- Binds the raw front hem of an insulating blanket and gives fingers a hold for peeling the blanket off its deck.
- The hem is 3 mm wide and 0.6 mm thick. It lies along the deck's edge, from y = -76 to y = 66 mm measured from the edge's middle.
- Behind the hem the blanket rises at once, so nothing may reach further inward.
- Outside the edge there is 10 mm of free room.
- Temperature up to 95 °C. The only load is an occasional pull by hand.
- One needed a year.

The hem fixes most of this piece: a strip 3 mm wide and 142 mm long, which covers the hem out to its raw edge and stops where the blanket starts to rise.

The free choice is the tab. It stands 3 mm out over the deck's edge, so a fingernail can get under it, and uses little of the room outside. It is 27 mm long at its root, from y = -28 to y = -1, which spreads the pull along the hem. One end is square and the other tapers back to the strip.

Self-adhesive PET film, 0.1 mm thick, stands 95 °C and bends with the hem. Strip and tab are cut as one flat piece on the liner, so there is no joint to peel apart.

A tab of single film is sticky underneath: it can fold down onto the deck's edge, stick there and leave no hold. So a second piece of the same film faces it underneath, adhesive to adhesive, and makes the tab 0.2 mm thick. The facing is cut to the tab's outline, 3 mm wide and 27 mm long at the root, so that the strip keeps all its adhesive. It goes on before the tape is laid.

CAD program (OpenSCAD, mm):

```openscad
// Hem tape. Binds the blanket's front hem; its tab is for peeling the hem off the deck.

$fn = 96;

TAPE_T = 0.1;
HEM_W = 3;
BLANKET_ROWS = [-76, -52, -26, 2, 26, 47, 66];
HEM_TAB = [-28, -1, 3];  // from, to, overhang

start = HEM_TAB[0];
end = HEM_TAB[1];
overhang = HEM_TAB[2];

module strip() {
    translate([-HEM_W, min(BLANKET_ROWS)])
        square([HEM_W, max(BLANKET_ROWS) - min(BLANKET_ROWS)]);
}

module tab() {
    polygon([[0, start], [overhang, start], [overhang, (start + end) / 2], [0, end]]);
}

union() {
    linear_extrude(height = TAPE_T)
        union() {
            strip();
            tab();
        }
    // the tab, and under it a facing of the same film, adhesive to adhesive
    linear_extrude(height = 2 * TAPE_T, center = true)
        tab();
}
```
